The lower half of a drone's slide-in battery case carries the cell and keeps the pack in place in flight. From the craft's middle on the ground, nose toward -y, in mm, it meets the upper half at z 18.5 and slides on rails at x ±11.7, tops at z 12.45, in a bay 31 wide, until its nose is at y -13; behind y 46.2 the body opens to 34.8. Inside go a cell 27 x 60 x 9 and, 1.2 behind the nose, an upright board 27.2 x 1 x 8.8 with a micro-USB socket in the middle and pads at x ±10.5 for contacts 5.2 wide, which push the pack out with 4.4 N against a sprung bolt at x -6 to -3, front face at y 36.1 and z 10.8 to 12.3, free to move 4 toward +x; one goes into each of 60,000 packs a year.

The tray is a thin box with many small details, which suits moulding; ABS also welds to an upper half of the same plastic. Walls are 1.0, so the 27 cell fits in a body 30.4 wide that has 0.3 a side in the bay.

A lug under the floor hangs to z 11.0 and bears on the bolt with its square rear face. Its front is a 30° ramp, which pushes the bolt aside on the way in, so the pack locks without a second hand.

The nose has a 1 mm chamfer to find the bay. Windows there open to the contacts and the charging socket, and two ribs hold the board from behind.

Thirteen tongues stand 1.2 above the seam and locate the upper half for welding. An ultrasonic weld starts from a pointed ridge; on a flat rim the whole 1.0 wall would have to melt at once, and the weld would be slow and patchy. So the rim is moulded 0.1 below the seam, at z 18.4, and carries a ridge 0.5 wide and 0.4 high along its middle, broken at the windows; melted over the 1.0 wall, the ridge fills that 0.1. Behind the bay the tray widens to 34.4 and runs on to y 67.7, which gives the fingers a grip.

The part in FreeCAD (millimetres):

```python
"""Battery tray."""

from math import degrees, radians, sqrt, tan

import FreeCAD as App
import Part
from FreeCAD import Vector

RIB_T = 0.9
DRAFT = 1
FIT_DRAFT = 0.6
PACK_W, PACK_FRONT, PACK_UNDER, PACK_SEAM, PACK_WALL = 30.4, -13, 12.5, 18.5, 1
TAIL_W, TAIL_FRONT, TAIL_END = 34.4, 46.5, 67.7
TAIL_RIBS = [(54, 15.55), (57, 15.35), (59.5, 15.15)]  # y and half width of the ribs that locate the top
PAD_Y, CONTACT_X, PACK_CHAMFER = -11.8, 10.5, 1
CONTACT_W = 5.2
LOCK_Y = 34
LOCK_Z = 9.8
LOCK_T = 1
BOLT_X, BOLT_W, BOLT_Y, BOLT_GAP, BOLT_RAMP = -4.5, 3, 2.1, 0.2, 30  # the lug's ramp pushes the bolt aside
DIRECTOR_W, DIRECTOR_H = 0.5, 0.4  # energy director for the ultrasonic weld
MELT_T = DIRECTOR_W * DIRECTOR_H / 2 / PACK_WALL  # the film that it melts into


def slope(angle):
    return tan(radians(angle))


def block(x0, x1, y0, y1, z0, z1):
    return Part.makeBox(x1 - x0, y1 - y0, z1 - z0, Vector(x0, y0, z0))


def outline(corners, z, grow):
    """A closed wire through counterclockwise corners (x, y, radius), offset outward by grow."""
    points = [Vector(x, y, z) for x, y, radius in corners]
    runs = []
    for i, point in enumerate(points):
        radius = corners[i][2]
        before = (point - points[i - 1]).cross(Vector(0, 0, 1)).normalize()
        after = (points[(i + 1) % len(points)] - point).cross(Vector(0, 0, 1)).normalize()
        miter = (before + after) * (1 / (1 + before.dot(after)))
        if radius:
            centre = point - miter * radius
            middle = (before + after).normalize()
            runs.append([centre + way * (radius + grow) for way in (before, middle, after)])
        else:
            runs.append([point + miter * grow])
    edges = []
    for run, following in zip(runs, runs[1:] + runs[:1]):
        if len(run) == 3:
            edges.append(Part.Arc(*run).toShape())
        edges.append(Part.LineSegment(run[-1], following[0]).toShape())
    return Part.Wire(edges)


def tapered(corners, z0, grow0, z1, grow1):
    """A solid between two offsets of the same outline."""
    solid = Part.makeLoft([outline(corners, z0, grow0), outline(corners, z1, grow1)], True, True)
    if solid.Volume < 0:
        solid.reverse()
    return solid


def rib(x0, x1, y0, y1, root, tip, draft=DRAFT):
    """An upright rib or pocket with these edges at its tip, that grows by the draft toward its root."""
    x0, x1 = sorted((x0, x1))
    corners = [(x0, y0, 0), (x1, y0, 0), (x1, y1, 0), (x0, y1, 0)]
    return tapered(corners, root, abs(tip - root) * slope(draft), tip, 0)


def pack_form(inset):
    """The part of the battery's case below its seam."""
    under = PACK_UNDER + inset
    high = PACK_SEAM - under
    front, half, end = TAIL_FRONT + inset, TAIL_W / 2 - inset, TAIL_END - inset
    plan = [(-half, front, 0), (half, front, 0), (half - 1.4, end, 8 - inset), (1.4 - half, end, 8 - inset)]
    tail = tapered(plan, PACK_SEAM, 0, under, -high * slope(2))
    rim = [e for e in tail.Edges if e.CenterOfMass.z < under + 0.01 and e.CenterOfMass.y > front + 1]
    tail = tail.makeFillet(3 - inset, rim)

    x, y0, radius = PACK_W / 2 - inset, PACK_FRONT + inset, 1.6 - inset
    y1 = y0 + TAIL_FRONT - PACK_FRONT + 4
    plan = [(-x, y0, radius), (x, y0, radius), (x, y1, radius), (-x, y1, radius)]
    body = tapered(plan, PACK_SEAM, 0, under, -high * slope(DRAFT))
    form = tail.fuse(body).removeSplitter()

    # a chamfer leads it into the bay
    level = PACK_FRONT + PACK_CHAMFER + PACK_UNDER + sqrt(2) * inset  # y + z on the chamfer
    nose = Part.makePolygon([
        Vector(-20, -20, 5), Vector(-20, level - 5, 5), Vector(-20, -20, level + 20), Vector(-20, -20, 5)])
    return form.cut(Part.Face(nose).extrude(Vector(40, 0, 0)))


def pack_windows(way):
    """One shell's share of the windows for the contacts and the charging socket."""
    places = [(CONTACT_X, CONTACT_W + 0.8, 4.3), (-CONTACT_X, CONTACT_W + 0.8, 4.3), (0, 8, 1.6)]
    return [rib(x - wide / 2, x + wide / 2, PACK_FRONT - 1, PACK_FRONT + PACK_WALL + 0.3, PACK_SEAM, PACK_SEAM + way * high, 2)
            for x, wide, high in places]


def pack_half():
    """The lower shell, and the ribs that hold the board."""
    floor = PACK_UNDER + PACK_WALL / 2
    half = pack_form(0).cut(pack_form(PACK_WALL))
    for x in (CONTACT_X, -CONTACT_X):
        half = half.fuse(rib(x - RIB_T / 2, x + RIB_T / 2, PAD_Y + 1.06, PAD_Y + 3, floor, PACK_SEAM - 1, FIT_DRAFT))
    return half.removeSplitter()


def director(corners, base):
    """The energy director's ridge along an outline, piece by piece, with its foot sunk into the rim."""
    sunk = 0.1
    wide = DIRECTOR_W / 2 * (1 + sunk / DIRECTOR_H)
    lines = [
        outline(corners, base - sunk, wide).Edges,
        outline(corners, base + DIRECTOR_H, 0).Edges,
        outline(corners, base - sunk, -wide).Edges,
    ]
    pieces = []
    for edges in zip(*lines):
        start = [e.valueAt(e.FirstParameter) for e in edges]
        finish = [e.valueAt(e.LastParameter) for e in edges]
        section = Part.makePolygon(start + start[:1])
        curve = edges[0].Curve
        if isinstance(curve, Part.Circle):
            angle = degrees(edges[0].Length / curve.Radius)
            piece = Part.Face(section).revolve(curve.Center, Vector(0, 0, 1), angle)
        else:
            piece = Part.makeLoft([section, Part.makePolygon(finish + finish[:1])], True, True)
        if piece.Volume < 0:
            piece.reverse()
        pieces.append(piece)
    return pieces


inside = TAIL_END - PACK_WALL
tongues = [(x - RIB_T / 2, x + RIB_T / 2, inside - 1.6, inside - 0.15) for x in range(-6, 7, 3)]
tongues += [(side * (flank - 1.5), side * flank, y - RIB_T / 2, y + RIB_T / 2) for side in (1, -1) for y, flank in TAIL_RIBS]
tongues += [(side * (PACK_W / 2 - 2.05), side * (PACK_W / 2 - 1.1), PAD_Y + 1.4, PAD_Y + 3.4) for side in (1, -1)]
tray = pack_half()

# lug for the lock, and tongues that locate the top
ramp_end = -0.8 - (BOLT_W - 0.5) / slope(BOLT_RAMP)
corner = Vector(BOLT_X - BOLT_W / 2, LOCK_Y + BOLT_Y - 0.02, PACK_UNDER)
lug = Part.makePolygon([corner + Vector(x, y, 0) for x, y in [
    (-0.3, 0), (-0.3, ramp_end), (0.5, ramp_end), (BOLT_W, -0.8), (BOLT_W, 0), (-0.3, 0)]])
lug = Part.Face(lug).extrude(Vector(0, 0, -(PACK_UNDER - BOLT_GAP - LOCK_Z - LOCK_T)))
tray = tray.fuse(lug).removeSplitter()
room = pack_form(0.3).fuse(block(-20, 20, -20, 70, PACK_SEAM, 25))
for x0, x1, y0, y1 in tongues:
    tray = tray.fuse(rib(x0, x1, y0, y1, PACK_UNDER + 0.2, PACK_SEAM + 1.2, 2).common(room))
tray = tray.removeSplitter()

# as moulded, the rim lacks the film, and the energy director stands on it
tray = tray.cut(block(-20, 20, -20, 70, PACK_SEAM - MELT_T, PACK_SEAM).cut(pack_form(PACK_WALL + 0.02)))
middle = PACK_WALL / 2
x, half = PACK_W / 2 - middle, TAIL_W / 2 - middle
front, step, end = PACK_FRONT + middle, TAIL_FRONT + middle, TAIL_END - middle
rim = [
    (-x, front, 1.6 - middle), (x, front, 1.6 - middle), (x, step, 0), (half, step, 0),
    (half - 1.4, end, 8 - middle), (1.4 - half, end, 8 - middle), (-half, step, 0), (-x, step, 0),
]
for piece in director(rim, PACK_SEAM - MELT_T):
    tray = tray.fuse(piece)
tray = tray.removeSplitter()

# the windows go through the wall and the energy director
for window in pack_windows(1) + pack_windows(-1):
    tray = tray.cut(window)

result = tray
Part.show(result)
```
